Datum: centre of the rim, x towards the output, z up; mm.

- Closes a waterproof servo over its gears and mounts it; 50,000 a year.
- Tray: opening 41.2 x 21, holes on 49 x 10 for bushed screws, 4.4 across.
- Case below: 40.7 x 20.5, with a 0.7 seal cord. Gear deck inside it: corner pads 38.0 x 17.8, tops z 1.8, to be centred on and held down.
- Four 1.7 screws from below at (±17.35, ±7.25), tips z 10.5.
- Output, x 10.3: wheel 17.6 across to z 6.8; bearing 10 across, z 8.8 to 11.3, 155 N; 6 shaft with 5.8 x 1.4 O-ring; horn from z 13.0.
- Stop pin on that wheel: 1.5 across, radius 6.45, up to z 8.6; stop it ±100° from +x, 197 N.
- Gears at x -1.3 and -10.5: at most 15.8 across, up to z 8.6. Bushes 3.5 across hold their pins, 150 N.

Bearing, bushes, seals and stops all need seats in one piece, so it is moulded in glass-filled nylon, parted under the ears.

- The roof is at z 11.7 and 1.3 thick. Round the shaft a nose rises to z 12.9, just under the horn.
- The screws end in blind bosses with 0.8 of roof over them, so no hole opens upward. They reach 3.4 into them; less the lead-in and the screw's point, 0.3 each, 2.8 holds. That is 1.6 diameters, under the usual two, but at 30 MPa in shear it carries π x 1.7 x 2.8 x 30 = 450 N a screw, nearly three times the bearing's whole load.
- The rim stops on the case; its 0.55 rebate squeezes the cord by 21%.
- Small crush ribs centre the cover on the deck's pads, and pips press the deck down.
- Eight more ribs centre the bearing. Above it an 8.3 gland squeezes the O-ring about 16%.
- The bush bosses are tied to the bearing's by a rib 1.0 thick.
- Two shoulders run into the side walls and stop the pin in hollows of its own radius, at about 100 MPa: enough for a fault, not for daily use.
- The ears are 2.5 thick, with a gusset each.

CAD program (build123d, mm):

```python
"""Top cover."""

import math
from build123d import *

LENGTH, WIDTH, CORNER_R = 40.7, 20.5, 0.8
BOTTOM_H, CASE_H = 5.5, 22.3
CLOSED_H = 39.5  # over the top cover's roof
Z_RIM = BOTTOM_H + CASE_H
DRAFT = 0.5
PLAY = 0.05  # a side at the spigots, and end play of the gears
X_OUT = 10.3
X_MID = X_OUT - 11.6
X_END = X_MID - 9.2
TRAVEL, OVERTRAVEL = 180, 10  # the controller's range, and from each end of it on to a stop
Z_WHEEL_3, WHEEL_3_FACE = 34.9, 1.5
Z_SPLINE_TIP = 44.8
Z_TRAIN_TOP = Z_WHEEL_3 + WHEEL_3_FACE  # top of the gears at X_MID and X_END
EDGE, LEAD_IN = 0.1, 0.3
PIN_D = 1.5
BUSH_D = 3.5
BUSH_H = 1.8
BUSH_NOSE_H = 0.5
BUSH_SEAT = BUSH_D - 0.04  # the bush's knurl bites into it
BEARING_W = 2.5
OUT_END_PLAY = 0.15
Z_UPPER_BEARING = 36.6
SPLINE_L = 4.0
STOP_R = 6.45
RIB_R = 0.3  # of the round crush ribs for the deck's pads
SCREW_INSET = 3.0
SEAT_WALL = 1.2
SEAT_L, SEAT_W = LENGTH - 2 * SEAT_WALL, WIDTH - 2 * SEAT_WALL
SCREW_X, SCREW_Y = LENGTH / 2 - SCREW_INSET, WIDTH / 2 - SCREW_INSET
SEAT_R = SEAT_W / 2 - SCREW_Y
SPIGOT_L, SPIGOT_W, SPIGOT_R = SEAT_L - 2 * PLAY, SEAT_W - 2 * PLAY, SEAT_R - PLAY
CORNERS = [(sx * SCREW_X, sy * SCREW_Y) for sx in (1, -1) for sy in (1, -1)]
DECK_SINK = 1.8
TAP_PILOT = 1.4
GROOVE_W, GROOVE_H = 0.85, 0.55  # the cover seats on the case, so this depth alone sets its seal's squeeze
Z_DECK = Z_RIM - DECK_SINK
PAD_H = 3.6
PAD_NOSE = 1.2
BEARING_RIB_W = 0.3
BEARING_RIBS = 8
COVER_H = CLOSED_H - Z_RIM
COVER_WALL, COVER_EDGE, GEAR_ROOM_L, GEAR_ROOM_R = 1.3, 0.5, 20.2, 9.05
NOSE_D, HORN_GAP = 12.8, 0.1  # the nose ends so far under the spline
SHAFT_GLAND_D, SHAFT_LIP_D, SHAFT_LIP_H, BUSH_BOSS_D, TIE_T = 8.3, 7.6, 0.25, 5.6, 1.0
BEARING_POCKET_D, POCKET_RIB_D = 10.04, 9.98  # crush ribs centre the upper bearing
SCREW_BOSS_D, SCREW_ROOF, KEYHOLE_W = 4.4, 0.8, 2.3
RIB_AT, RIB_CRUSH, PIP_H, PIP_CRUSH = 2.2, 0.03, 0.25, 0.12  # ribs centre the cover on the deck's pads, and pips hold the deck down
EAR_SPAN, EAR_W, EAR_T, EAR_RISE, EAR_R = 54.5, 18.5, 2.5, 0.8, 1.5  # standard servo mount
MOUNT_X, MOUNT_Y, MOUNT_D, MOUNT_GAP = 49, 10, 4.4, 2.6  # standard servo mount
GUSSET_T, GUSSET_H = 1.4, 2.4
SHOULDER_T, SHOULDER_R, SHOULDER_L = 2.6, 5.3, 4.6  # each ends inside the side wall
Z_COVER_BUSH = Z_TRAIN_TOP + 2 * PLAY
UP = (Align.CENTER, Align.CENTER, Align.MIN)
DOWN = (Align.CENTER, Align.CENTER, Align.MAX)


def level(z):
    return Plane.XY.offset(z)


def half_section(points):
    """The face that is revolved about Z, from (radius, height) corners."""
    return Plane.XZ * Face(Wire.make_polygon(points))


pad_z, roof_z = Z_DECK + PAD_H - Z_RIM, COVER_H - COVER_WALL
seat_z, boss_z, nose_z = pad_z + PIP_H - PIP_CRUSH, Z_WHEEL_3 - Z_RIM, Z_SPLINE_TIP - SPLINE_L - HORN_GAP - Z_RIM
bush_z, mouth_z = Z_COVER_BUSH + BUSH_NOSE_H - Z_RIM, Z_UPPER_BEARING + EDGE - Z_RIM
bearing_top = Z_UPPER_BEARING + BEARING_W + OUT_END_PLAY - Z_RIM
with BuildPart() as cover:
    with BuildSketch(level(EAR_RISE)) as plan:
        RectangleRounded(LENGTH, WIDTH, CORNER_R)
    extrude(amount=COVER_H - EAR_RISE, taper=DRAFT)
    chamfer(cover.faces().sort_by(Axis.Z)[-1].edges(), COVER_EDGE)
    extrude(plan.sketch, -EAR_RISE)
    # Nose round the output shaft
    with Locations((X_OUT, 0, COVER_H)):
        Cone(NOSE_D / 2, NOSE_D / 2 - COVER_EDGE, nose_z - COVER_H, align=UP)
    # Mounting ears with open holes and a gusset each
    with BuildSketch(level(EAR_RISE)):
        RectangleRounded(EAR_SPAN, EAR_W, EAR_R)
        with GridLocations(MOUNT_X, MOUNT_Y, 2, 2):
            Circle(MOUNT_D / 2, mode=Mode.SUBTRACT)
        with GridLocations(EAR_SPAN, MOUNT_Y, 2, 2):
            Rectangle(EAR_SPAN - MOUNT_X, MOUNT_GAP, mode=Mode.SUBTRACT)
    extrude(amount=EAR_T)
    ear_top = EAR_RISE + EAR_T
    with BuildSketch(Plane.XZ):
        Polygon((LENGTH / 2 - LEAD_IN, ear_top), (EAR_SPAN / 2 - 0.5, ear_top), (LENGTH / 2 - LEAD_IN, ear_top + GUSSET_H), align=None)
        mirror(about=Plane.YZ)
    extrude(amount=GUSSET_T / 2, both=True)
    # Rebate for the case seal, register for the deck, room for the gears
    with BuildSketch():
        RectangleRounded(SPIGOT_L + 2 * GROOVE_W, SPIGOT_W + 2 * GROOVE_W, SPIGOT_R + GROOVE_W)
    extrude(amount=GROOVE_H, mode=Mode.SUBTRACT)
    with BuildSketch():
        RectangleRounded(SEAT_L, SEAT_W, SEAT_R)
    extrude(amount=seat_z, mode=Mode.SUBTRACT)
    with BuildSketch():
        with Locations((X_OUT - GEAR_ROOM_L / 2, 0)):
            SlotCenterToCenter(GEAR_ROOM_L, 2 * GEAR_ROOM_R)
    extrude(amount=roof_z, taper=DRAFT, mode=Mode.SUBTRACT)
    # Two ribs and a pip for each of the deck's pads
    rib_x, rib_y = (size / 2 - EDGE - RIB_CRUSH + RIB_R for size in (SPIGOT_L, SPIGOT_W))
    rib_z = pad_z - 2 * RIB_R
    for pitch in ((2 * rib_x, 2 * (SCREW_Y - RIB_AT)), (2 * (SCREW_X - RIB_AT), 2 * rib_y)):
        with Locations((0, 0, rib_z)), GridLocations(*pitch, 2, 2):
            Cylinder(RIB_R, seat_z - rib_z, align=UP)
            Cone(RIB_R / 6, RIB_R, RIB_R, align=DOWN)
    with Locations((0, 0, seat_z)), GridLocations(2 * (SCREW_X - RIB_AT), SPIGOT_W - PAD_NOSE - 2 * EDGE, 2, 2):
        Cone(EDGE, PIP_H, PIP_H, align=DOWN)
    # Blind bosses for the case screws, above the output wheel; below them each screw runs in a keyhole
    with BuildSketch(level(seat_z)):
        for x, y in CORNERS:
            SlotCenterPoint((x - math.copysign(KEYHOLE_W / 2, x), y - math.copysign(KEYHOLE_W / 2, y)), (x, y), KEYHOLE_W)
    extrude(amount=boss_z - seat_z, taper=DRAFT, mode=Mode.SUBTRACT)
    with Locations(*[(*corner, boss_z) for corner in CORNERS]):
        Cone(SCREW_BOSS_D / 2, SCREW_BOSS_D / 2 + PLAY, roof_z - boss_z, align=UP)
        Cone(TAP_PILOT / 2 + 0.02, TAP_PILOT / 2 - 0.02, COVER_H - SCREW_ROOF - boss_z, align=UP, mode=Mode.SUBTRACT)
        Cone(TAP_PILOT / 2 + LEAD_IN, TAP_PILOT / 2, LEAD_IN, align=UP, mode=Mode.SUBTRACT)
    # Bosses for the upper bearing and the bushes, tied by a rib
    with Locations((X_OUT, 0, mouth_z)):
        Cylinder(NOSE_D / 2, roof_z - mouth_z, align=UP)
    with Locations((X_END, 0, bush_z)):
        Box(X_OUT - X_END, TIE_T, roof_z - bush_z, align=(Align.MIN, Align.CENTER, Align.MIN))
    with Locations((X_MID, 0, bush_z), (X_END, 0, bush_z)):
        Cylinder(BUSH_BOSS_D / 2, roof_z - bush_z, align=UP)
        Cylinder(BUSH_SEAT / 2, BUSH_H - BUSH_NOSE_H, align=UP, mode=Mode.SUBTRACT)
    # Shoulders for the stop pin, each with a hollow in which the pin bears on its whole width
    stop = Pos(X_OUT, 0) * Rot(0, 0, TRAVEL / 2 + OVERTRAVEL)
    with BuildSketch(level(roof_z)):
        with Locations(stop * Pos(SHOULDER_R, LEAD_IN)):
            Rectangle(SHOULDER_L, SHOULDER_T, align=(Align.MIN, Align.MIN))
        with Locations(stop * Pos(STOP_R, 0)):
            Circle(PIN_D / 2, mode=Mode.SUBTRACT)
        mirror(about=Plane.XZ)
    extrude(amount=boss_z - roof_z, taper=DRAFT)
    # Bearing pocket with its ribs, and the O-ring's gland under a lip
    seat_r, gland_r, lip_r = BEARING_POCKET_D / 2, SHAFT_GLAND_D / 2, SHAFT_LIP_D / 2
    pocket = half_section([(0, mouth_z), (seat_r + 2 * EDGE, mouth_z), (seat_r, mouth_z + LEAD_IN), (seat_r, bearing_top),
                           (gland_r + 2 * EDGE, bearing_top), (gland_r, bearing_top + LEAD_IN),
                           (gland_r, nose_z - SHAFT_LIP_H - gland_r + lip_r), (lip_r, nose_z - SHAFT_LIP_H), (lip_r, nose_z), (0, nose_z)])
    revolve(Pos(X_OUT, 0) * pocket, Axis((X_OUT, 0, 0), (0, 0, 1)), mode=Mode.SUBTRACT)
    with BuildSketch(level(bearing_top)):
        with Locations((X_OUT, 0)):
            with PolarLocations(seat_r, BEARING_RIBS):
                Rectangle(LEAD_IN, BEARING_RIB_W)
            Circle(POCKET_RIB_D / 2, mode=Mode.SUBTRACT)
    extrude(amount=mouth_z + 2 * LEAD_IN - bearing_top)

result = cover.part
```
